Each of a quadcopter's four arms is held by one screw, so something must stop it from swinging. That is this part's job. It lies between two plates, level with the 6 mm arms, with an M3 screw through its centre, the origin. The nose is toward -y.

The arm roots are 14 mm wide, with square ends. Each has a central slot 5.3 mm wide and 5.15 mm deep, round at the bottom, and the corners at its mouth are rounded to 1.5 mm. The ends' middles lie at (±12.8, -22.3) mm for the front arms, which point outward and 11.2° forward, and at (±17.2, 11.6) mm for the rear arms, which point outward and 50.9° back. Each arm's screw is 14 mm outboard of its end.

M2 screw heads, 3.8 mm across, hang down from above at (±10, ±10) mm. A motor's torque on its arm reaches 0.19 N m. Yearly need: 500.

I fill the slots with four fingers on one flat piece, routed from 6 mm phenolic laminate so that the plates clamp it together with the arms. The laminate stands in for woven carbon plate, which our router can't take; only a carbon part may fly.

Each finger is 5 mm wide with a round tip, which leaves 0.15 mm of play at its sides and end. Shoulders beside it stand 0.15 mm off the arm's end, so a knock along the arm is taken on a face as well as on the screw. The finger works about 12 mm from the arm's screw, so 0.19 N m puts only some 16 N on it. A 1.5 mm radius at its base suits the cutter and avoids a sharp corner.

The rest only joins the fingers. Hollows in front and behind remove spare material. The two front M2 heads stand in side hollows, which leave a waist 11 mm wide. The two rear heads fall inside the outline and get 4.6 mm holes.

CAD program (build123d, mm):

```python
"""Interlock. Four fingers key the arm roots, which butt on its shoulders"""

import math
from build123d import *

ARM_T = 6
MOTOR = {"front": (105, -40.5), "rear": (95, 107.5)}  # rotor axes on the left side
EAR = {"front": (26.5, -25), "rear": (26, 22.5)}  # arm screws
ARM_LENGTH = {k: math.dist(MOTOR[k], EAR[k]) for k in MOTOR}
ARM_ANGLE = {k: math.degrees(math.atan2(MOTOR[k][1] - EAR[k][1], MOTOR[k][0] - EAR[k][0])) for k in MOTOR}
ROOT_HALF = 7
ROOT_BACK, KEY_R, KEY_DEPTH, KEY_PLAY = 14, 2.5, 5, 0.15  # forked root on a finger of the interlock
CORNER_R = 1.5
M3_CLEAR = 3.2
HEAD_CLEAR = 4.6
MINI_STACK = 20


def belt(circles):
    """A face bounded by arcs (x, y, r) and their tangents, anticlockwise; a negative r is a hollow."""
    def touch(c, a):
        return c[0] + c[2] * math.sin(a), c[1] - c[2] * math.cos(a), 0

    pairs = list(zip(circles, circles[1:] + circles[:1]))
    ways = [math.atan2(b[1] - a[1], b[0] - a[0]) + math.asin((a[2] - b[2]) / math.dist(a[:2], b[:2])) for a, b in pairs]
    edges = []
    for (a, b), came, goes in zip(pairs, ways[-1:] + ways, ways):
        sweep = (goes - came) % math.tau if a[2] > 0 else -((came - goes) % math.tau)
        if a[2]:
            edges.append(Edge.make_three_point_arc(touch(a, came), touch(a, came + sweep / 2), touch(a, goes)))
        edges.append(Edge.make_line(touch(a, goes), touch(b, goes)))
    return Face(Wire(edges))


def across_y(half):
    """An outline from its +x half, given from front to rear."""
    return half + [(-x, y, r) for x, y, r in reversed(half) if x]


def pair(x, y):
    return [(x, y), (-x, y)]


def on_arm(kind, u, v):
    """A point of a left arm: u outward from its rotor axis, v across."""
    a = math.radians(ARM_ANGLE[kind])
    return MOTOR[kind][0] + u * math.cos(a) - v * math.sin(a), MOTOR[kind][1] + u * math.sin(a) + v * math.cos(a)


def finger(kind):
    butt, r = -ARM_LENGTH[kind] - ROOT_BACK - KEY_PLAY, CORNER_R
    row = [(butt - r, -ROOT_HALF + r, r), (butt + r, -KEY_R - r, -r), (butt + KEY_PLAY + KEY_DEPTH - KEY_R, 0, KEY_R), (butt + r, KEY_R + r, -r), (butt - r, ROOT_HALF - r, r)]
    return [(*on_arm(kind, u, v), size) for u, v, size in row]

with BuildPart() as key:
    with BuildSketch():
        add(belt(across_y([(0, -34, -10), *finger("front"), (9.5, -10, -4), *finger("rear"), (0, 34, -20)])))
        Circle(M3_CLEAR / 2, mode=Mode.SUBTRACT)
        with Locations(*pair(MINI_STACK / 2, MINI_STACK / 2)):
            Circle(HEAD_CLEAR / 2, mode=Mode.SUBTRACT)
    extrude(amount=ARM_T)

result = key.part
```
